Design the rear half of an upright case for a small 1 W computer on a rover. One a year.

Origin: middle of the joint with the front half; x right, y forward, z up.

- Front half: at y = 0 its outline is 81 mm wide with sides to z = ±50. Crowned ends rise to +58 and fall to a flat at −57.4, which stands on the controller. It has four screw bosses at x = ±35, z = ±43, for 2.2 × 13 mm screws. A panel sunk 0.6 mm into its left wall, from z = −32 to 40, runs on across the joint.
- Electronics reach back to y = −5.
- Two USB plugs, 12 × 4.5 mm, enter the right wall at y = 2.5, z = 18 and 27.
- Rear frame: its front faces are at y = −20.1. Two 4.8 mm kit pins come forward from it at x = −21.5 and 26.5, z = 7.7, in the kit layer centred on y = −16.

The pins only steady the case, against plug pulls of about 10 N. Indoor use.

The front half fixes the outline; depth, walls and the hold on the frame are mine. One case pays for no mould, so I print it in resin, open side up.

It is an 18 mm deep tub with 2 mm walls, which leaves 11 mm behind the electronics. The panel thins the left wall to 1.4 mm. The kit pins need 7.8 mm of length to snap. Instead of thickening the wall, I set two 10.4 mm bosses through it. They stand 1.9 mm proud and stop 0.2 mm short of the frame. Their holes are reamed to 4.85 mm, with recesses for collar and lip.

The screw heads sink to 4 mm behind the joint, so a 13 mm screw reaches 9 mm into the front half. The right wall carries this half's share of two 13.5 × 6 mm USB openings, which leave 0.75 mm round each plug. Three 1.2 mm ribs stand under the crown.

The part in FreeCAD (millimetres):

```python
"""Case back."""

import FreeCAD as App
import Part
from FreeCAD import Vector

PITCH = 8
BEAM_W, BEAM_T = 7.4, 7.8
HOLE_D, RECESS_D, RECESS_DEEP = 4.85, 6.1, 0.8  # a beam is 7.8 thick on the 8 mm lattice
TYRE_D = 43.2
AXIS_Z = TYRE_D / 2
USB_SHELL = (12, 4.5, 12)
SCREW_CLEAR = 2.4
SCREW_SINK = 4.5
BOSS_D = 4.6
BRICK = (71.8, 112, 40)
BRICK_AT = (0, 36, 28.5)
CASE_W, CASE_D, CASE_SIDE, CASE_CROWN, CASE_FLAT, CASE_WALL = 81, 36, 100, 8, 0.6, 2
CASE_AT = (-2.5, -16, BRICK_AT[2] + BRICK[2] + CASE_SIDE / 2 + CASE_CROWN - CASE_FLAT)
CASE_PIN_CELLS = [(side * 3, -4, 14) for side in (-1, 1)]  # where it is pinned to the rear frame
CASE_SCREWS = [(x, z) for x in (-35, 35) for z in (-43, 43)]
FOX_Z = 4
FOX_USB_Z = (27, 18)
FOX_USB_Y = 2.5
X, Y = Vector(1, 0, 0), Vector(0, 1, 0)


def about(size, middle=0):
    return middle - size / 2, middle + size / 2


def along(shape, way):
    """The straight edges parallel to a direction."""
    return [e for e in shape.Edges
            if isinstance(e.Curve, Part.Line) and abs(e.tangentAt(e.FirstParameter).dot(way)) > 0.999]


def block(xs, ys, zs, r=0):
    """A rectangular pad or pocket, with corners of radius r along x."""
    spans = (xs, ys, zs)
    box = Part.makeBox(*[abs(b - a) for a, b in spans], Vector(*[min(s) for s in spans]))
    return box.makeFillet(r, along(box, X)) if r else box


def rounds(points, d, span):
    """Round bosses or holes."""
    way = Y if span[1] > span[0] else -Y
    return [Part.makeCylinder(d / 2, abs(span[1] - span[0]), Vector(x, span[0], z), way) for x, z in points]


def pin_hole(at, length=BEAM_T):
    """Reamed hole with a recess at both mouths for a pin's collar or lip."""
    end, step = length / 2, length / 2 - RECESS_DEEP
    points = [(at.x, at.z)]
    return (rounds(points, RECESS_D, (at.y - end, at.y - step))
            + rounds(points, HOLE_D, (at.y - end, at.y + end))
            + rounds(points, RECESS_D, (at.y + step, at.y + end)))


def screw_seats(points, face, seat, joint):
    """Sunk head and clearance hole, from the outer face down to the joint."""
    return rounds(points, SCREW_SINK, (face, seat)) + rounds(points, SCREW_CLEAR, (seat, joint))


def case_section(inset, ys):
    w, side, top = CASE_W / 2 - inset, CASE_SIDE / 2 - inset, CASE_SIDE / 2 + CASE_CROWN - inset
    y = ys[0]
    outline = Part.Wire([
        Part.Arc(Vector(-w, y, -side), Vector(0, y, -top), Vector(w, y, -side)).toShape(),
        Part.LineSegment(Vector(w, y, -side), Vector(w, y, side)).toShape(),
        Part.Arc(Vector(w, y, side), Vector(0, y, top), Vector(-w, y, side)).toShape(),
        Part.LineSegment(Vector(-w, y, side), Vector(-w, y, -side)).toShape(),
    ])
    body = Part.Face(outline).extrude(Vector(0, ys[1] - ys[0], 0))
    body = body.makeFillet(3.5 - inset, along(body, Y))
    return body.cut(block(about(CASE_W), ys, about(10, -top + CASE_FLAT - 5)))


def case_back():
    deep = -CASE_D / 2
    part = case_section(0, (0, deep + 0.8)).fuse(case_section(0.8, (0, deep))).removeSplitter()
    part = part.cut(case_section(CASE_WALL, (0, deep + CASE_WALL)))
    part = part.fuse(rounds(CASE_SCREWS, BOSS_D + 1.6, (0, deep + 1))).removeSplitter()
    part = part.cut(block((-CASE_W / 2, 0.6 - CASE_W / 2), about(CASE_D - 7), about(72, FOX_Z), r=1))  # panel in the left wall
    ribs = [block(about(1.2, x), (0, deep + 1), (CASE_SIDE / 2 - 1, CASE_SIDE / 2 + CASE_CROWN - 1 - (x / 14) ** 2))
            for x in (-20, 0, 20)]  # ribs under the crown
    part = part.fuse(ribs).removeSplitter()
    return part.cut([block((CASE_W / 2 - 3, CASE_W / 2), about(USB_SHELL[0] + 1.5, FOX_USB_Y), about(USB_SHELL[1] + 1.5, z))
                     for z in FOX_USB_Z])


def cell(x, y, z):
    """A point of the lattice, in modules from the middle of the wheel axis."""
    return Vector(x * PITCH, y * PITCH, AXIS_Z + z * PITCH)


holes = [cell(*at) - Vector(*CASE_AT) for at in CASE_PIN_CELLS]
part = case_back().cut(screw_seats(CASE_SCREWS, -CASE_D / 2, -4, 0))
for at in holes:
    part = part.fuse(rounds([(at.x, at.z)], BEAM_W + 3, about(BEAM_T, at.y))).removeSplitter()
    part = part.cut(pin_hole(at))

result = part.removeSplitter()
Part.show(result)
```
